- Outboard half of a fixed disc-brake caliper: holds two pistons and one pad, and bolts to an inboard half. 1,200 a year.
- Datum: joint face z = 0, midway between pistons; axle at y = -111.5.
- Rotor 279.4 × 20.6 mm, centred on z = 0; hat 163 mm across. Clear both by 1.5 mm. Stay within 178 mm of the axle and z = 62.
- Pistons 34.93 mm at x = ±24, backs at z = 53.5 when home. Their seals measure 40.3 × 3 and 38.6 × 1.6 mm.
- Pad 97.4 mm wide, between 0.5 mm clips hooked round the window's ends, 11 mm wide (8.5 mm at the upper hook) and centred on z = 17.8; drag 5.4 kN.
- M8 bolts at (±57.5, 26) and (±77, 16), tips at z = 26.4.
- Fluid crosses at (71, 24.5), inside a 7 × 1.5 mm O-ring seated opposite.
- 5 mm pad pins at (±40.5, 27.5), heads seated at z = 40.
- M7 × 1 cone-seated bleed screw at each end; on the car one end is uppermost.
- 70 bar working, 120 bar proof.

At 120 bar two pistons push this half away with 23.1 kN, so stiffness and a tight joint govern. It is milled from 6061-T6 bar, with bores and grooves cut from the joint side in one holding.

The bores have 10 mm of wall in the raised housing and 6.5 mm behind them. The bolt threads start 9 mm below the joint, so that the bolts clamp the metal beside the throat's R5 fillet. They engage over 17 mm. The bridges' roots have R3, where the pad's drag turns into the flank.

A keyseat cut from each bore meets its twin in the 13 mm web and opens a window of 6.6 × 4 mm. The 4.5 mm crossover drilling starts square in a 6 mm ball-milled cup. The bleed galleries leave the bores toward the half's two ends, one of which is the top once the caliper stands beside the axle.

The seal groove is 4 mm wide, with a 0.6 mm chamfer toward the pad into which the seal can lean.

CAD program (CadQuery, mm):

```python
"""Outboard half."""

from math import cos, hypot, radians, sin, sqrt, tan
import cadquery as cq

ROTOR_R = 139.7
FACE_Z = 10.3  # half the ring's thickness
AXLE_Y, TOP_Y, WINDOW_X, CLIP_R = -111.5, 37, 49.5, 2
WINDOW_Z, FLANK_Z, HOUSING_Z = 26.5, 42, 60  # depths along the axle
OUTLINE = [(0, 29, 40), (28, TOP_Y, 40), (61.5, TOP_Y, 25), (94, 19.5, 9.5), (45.5, -29.5, 12), (20, -29.5, 40), (0, -25, 70)]  # x, y, radius
LOBE_R, WAIST_R, WING_X, WING_H, WING_TAPER, WING_R, WING_BLEND = 27.5, 60, 61, 18, 15, 4, 12
FLANK_EDGE, HOUSING_EDGE, HOUSING_FOOT, SEAM = 1.5, 2, 3, 0.5
HEEL_Y, UNDERCUT = -10, 20  # the bridge's underside rises from its rounded heel, and the clip hooks behind it
ROOT_R = 3  # part of the pad's drag goes round this fillet, through the flank to the other bridge
THROAT_R, THROAT_Z, THROAT_FILLET = ROTOR_R + 2, FACE_Z + 3.2, 5  # the spreading load goes round this fillet
NOTCH_AT, NOTCH_D, NOTCH_W = (59.5, 40.3), 10, 9
PISTON_X, BORE_D, BORE_Z, BORE_EDGE = 24, 35, 53.5, 0.5
DUST_GROOVE, SEAL_GROOVE, ROLLBACK = (38.6, 28, 2), (40.3, 32, 4), 0.6  # diameter, z, width
PIN_AT, PIN_HOLE, PIN_SEAT_D, PIN_SEAT_Z = (40.5, 27.5), 5.2, 10, FLANK_Z - 2  # the head's seat scallops the housing's wall
BOLTS_AT = [(57.5, 26), (77, 16)]  # on the throat's side of the joint face, where the pistons would prise it open
BOLT_D = 8
BOLT_HOLE = 8.5
BOLT_RELIEF_Z, BOLT_TAP, BOLT_TAP_Z, BOLT_DRILL_Z = 9, 6.8, 31, 35  # the thread starts deep, so that the bolt clamps the throat's fillet
CROSS_FROM, CROSS_TO, CROSS_D = (71, 24.5), (41, 4.5, 52), 4.5  # crossover drilling, in one bridge only, so that bleeding flushes it
MOUTH_D = 6  # its mouth is a ball-milled cup in the O-ring's face, in which the slanted drill starts square
GALLERY_Z, GALLERY_D = BORE_Z - 2, 3.5  # from each bleed port into its bore
LINK_X, LINK_Z, LINK_D, LINK_W = 10.5, BORE_Z - 3, 22, 4  # a keyseat cut from each bore; they meet in the web and join the bores
PORT_D, PORT_PITCH, PORT_THREAD, PORT_DEPTH = 7, 1, 11.5, 14.5  # M7 x 1 bleed port
DRILL_POINT = 118
CLIP_Z = 17.8


def polar(radius, angle):
    return radius * cos(radians(angle)), radius * sin(radians(angle))


def both(*points):
    """The points and their twins at the caliper's other end."""
    return [(side * x, y) for side in (1, -1) for x, y in points]


def nearest(shapes, point):
    return min(shapes, key=lambda shape: (shape.Center() - cq.Vector(*point)).Length)


def foot_edges(z):
    """Selects the edges at height z where a boss stands on its 200 x 100 plate."""
    return cq.selectors.BoxSelector((-99, -49, z - 0.1), (99, 49, z + 0.1))


def turned(profile):
    """Revolves a closed (radius, z) profile about Z."""
    return cq.Workplane("XZ").polyline(profile).close().revolve(360, (0, 0, 0), (0, 1, 0))


def drilling(d, depth, thread_d=0, thread_depth=0):
    """A blind hole along +Z with the drill's point, and its thread."""
    mouth = [(thread_d / 2, 0), (thread_d / 2, thread_depth), (d / 2, thread_depth)] if thread_d else [(d / 2, 0)]
    return turned([(0, 0), *mouth, (d / 2, depth), (0, depth + d / 2 / tan(radians(DRILL_POINT / 2)))])


def flank_outline():
    corners = OUTLINE[::-1] + [(-x, y, r) for x, y, r in OUTLINE[1:-1]]
    face = cq.Face.makeFromWires(cq.Wire.makePolygon([cq.Vector(x, y, 0) for x, y, r in corners], close=True))
    for x, y, r in corners:
        face = face.fillet2D(r, [nearest(face.Vertices(), (x, y))])
    return face.outerWire()


def housing_outline():
    """Two lobes with a blended waist, and a tapered wing blended into each lobe."""
    s, c = sin(radians(WING_TAPER)), cos(radians(WING_TAPER))

    # where the waist meets the lobe
    waist_y = sqrt((LOBE_R + WAIST_R) ** 2 - PISTON_X ** 2)
    k = LOBE_R / (LOBE_R + WAIST_R)
    waist = (PISTON_X * (1 - k), waist_y * k)

    # where the wing's blend meets the lobe and the wing's tapered side
    side_r = WING_H / 2 * c + (WING_X - PISTON_X) * s  # from the lobe's centre to the tapered side
    reach = sqrt((LOBE_R + WING_BLEND) ** 2 - (side_r + WING_BLEND) ** 2)
    blend_x, blend_y = (side_r + WING_BLEND) * s + reach * c, (side_r + WING_BLEND) * c - reach * s
    k = LOBE_R / hypot(blend_x, blend_y)
    lobe = (PISTON_X + blend_x * k, blend_y * k)
    root = (PISTON_X + side_r * s + reach * c, side_r * c - reach * s)

    # the wing's rounded corner
    setback = WING_R * tan(radians(90 - WING_TAPER) / 2)
    tip = (WING_X - setback * c, WING_H / 2 + setback * s)
    end = (WING_X, WING_H / 2 - setback)

    outline = cq.Workplane("XY", origin=(0, 0, FLANK_Z)).moveTo(end[0], -end[1])
    for side in (1, -1):
        near = [(side * x, side * y) for x, y in (end, tip, root, lobe, waist)]
        far = [(-x, y) for x, y in near]
        outline = (
            outline.lineTo(*near[0])
            .tangentArcPoint(near[1], relative=False)
            .lineTo(*near[2])
            .tangentArcPoint(near[3], relative=False)
            .tangentArcPoint(near[4], relative=False)
            .tangentArcPoint(far[4], relative=False)
            .tangentArcPoint(far[3], relative=False)
            .tangentArcPoint(far[2], relative=False)
            .lineTo(*far[1])
            .tangentArcPoint(far[0], relative=False)
        )
    return outline.close()


def make_housing(flank):
    """The raised piston housing, its foot blended out as far as the flank's rounded edge."""
    room = cq.Workplane(obj=flank).toPending().offset2D(-FLANK_EDGE).extrude(HOUSING_Z + 1)
    return (
        cq.Workplane("XY", origin=(0, 0, FLANK_Z - 1))
        .box(200, 100, 2)
        .union(housing_outline().extrude(HOUSING_Z - FLANK_Z))
        .edges(foot_edges(FLANK_Z))
        .fillet(HOUSING_FOOT)
        .faces(">Z")
        .edges()
        .fillet(HOUSING_EDGE)
        .intersect(room)
    )


def make_bore():
    """A piston bore with its two grooves; the chamfer lets the pressure seal lean toward the pad."""
    r, (dust_d, dust_z, dust_w), (seal_d, seal_z, seal_w) = BORE_D / 2, DUST_GROOVE, SEAL_GROOVE
    return turned([(0, WINDOW_Z), (r + BORE_EDGE, WINDOW_Z), (r, WINDOW_Z + BORE_EDGE),
                   (r, dust_z), (dust_d / 2, dust_z), (dust_d / 2, dust_z + dust_w), (r, dust_z + dust_w),
                   (r, seal_z - ROLLBACK), (r + ROLLBACK, seal_z), (seal_d / 2, seal_z), (seal_d / 2, seal_z + seal_w),
                   (r, seal_z + seal_w), (r, BORE_Z), (0, BORE_Z)])


def make_bridge(flank):
    """One bridge, its root blended out as far as the flank's edge."""
    heel_y = HEEL_Y - CLIP_R * tan(radians(45 + UNDERCUT / 2))
    dx, dy = polar(45, UNDERCUT)  # past the flank's end
    column = (
        cq.Workplane("XY")
        .polyline([(WINDOW_X, heel_y), (WINDOW_X + dx, heel_y + dy), (WINDOW_X + dx, TOP_Y), (WINDOW_X, TOP_Y)])
        .close()
        .extrude(WINDOW_Z)
        .edges("|Z")
        .edges("<X")
        .fillet(CLIP_R)
    )
    throat = (  # room for the rotor's rim
        cq.Workplane("XY", origin=(0, AXLE_Y, 0))
        .circle(THROAT_R)
        .extrude(THROAT_Z)
        .edges(">Z")
        .fillet(THROAT_FILLET)
    )
    notch = (  # for the clip's hook
        cq.Workplane("XY", origin=(*NOTCH_AT, CLIP_Z))
        .circle(NOTCH_D / 2)
        .extrude(NOTCH_W / 2, both=True)
    )
    return (
        cq.Workplane("XY", origin=(0, 0, WINDOW_Z + 1))
        .box(200, 100, 2)
        .union(column)
        .edges(foot_edges(WINDOW_Z))
        .fillet(ROOT_R)
        .intersect(cq.Workplane(obj=flank).toPending().extrude(WINDOW_Z + 1))
        .faces("<Z")
        .edges()
        .chamfer(SEAM)
        .cut(throat)
        .cut(notch)
    )


def crossover():
    """Start and run of the drilling from the joint face to the room behind the nearer piston."""
    start, end = cq.Vector(*CROSS_FROM, 0), cq.Vector(*CROSS_TO)
    return start, end - start


def make_half():
    """The half before its bolt holes and pin seats are cut."""
    flank, (start, run) = flank_outline(), crossover()
    housing, bridge, bore = make_housing(flank), make_bridge(flank), make_bore()
    port = [drilling(PORT_D - PORT_PITCH, PORT_DEPTH, PORT_D, PORT_THREAD), drilling(GALLERY_D, WING_X - PISTON_X)]
    half = (
        cq.Workplane(obj=flank)
        .toPending()
        .extrude(FLANK_Z - WINDOW_Z)
        .translate((0, 0, WINDOW_Z))
        .faces(">Z")
        .edges()
        .fillet(FLANK_EDGE)
        .union(housing)
        .union(bridge)
        .union(bridge.mirror("YZ"))
    )
    for side in (1, -1):
        half = half.cut(bore.translate((side * PISTON_X, 0, 0)))
    for side in (1, -1):
        inward = cq.Plane((side * WING_X, 0, GALLERY_Z), normal=(-side, 0, 0)).location
        for drill in port:
            half = half.cut(drill.val().moved(inward))
    for side in (1, -1):
        link = cq.Workplane("XY", origin=(side * LINK_X, 0, LINK_Z)).circle(LINK_D / 2).extrude(LINK_W / 2, both=True)
        half = half.cut(link)
    half = half.cut(cq.Workplane("XY").sphere(MOUTH_D / 2).translate(start))
    half = half.cut(drilling(CROSS_D, run.Length).val().moved(cq.Plane(start, normal=run).location))
    return half.cut(cq.Workplane("XY").pushPoints(both(PIN_AT)).circle(PIN_HOLE / 2).extrude(HOUSING_Z + 1))


half, thread = make_half(), drilling(BOLT_TAP, BOLT_DRILL_Z, BOLT_D, BOLT_TAP_Z)
relief = drilling(BOLT_HOLE, BOLT_RELIEF_Z)
for x, y in both(*BOLTS_AT):
    half = half.cut(thread.translate((x, y, 0))).cut(relief.translate((x, y, 0)))
pin_seats = (
    cq.Workplane("XY", origin=(0, 0, PIN_SEAT_Z))
    .pushPoints(both(PIN_AT))
    .circle(PIN_SEAT_D / 2)
    .extrude(HOUSING_Z)
)

result = half.cut(pin_seats)
```
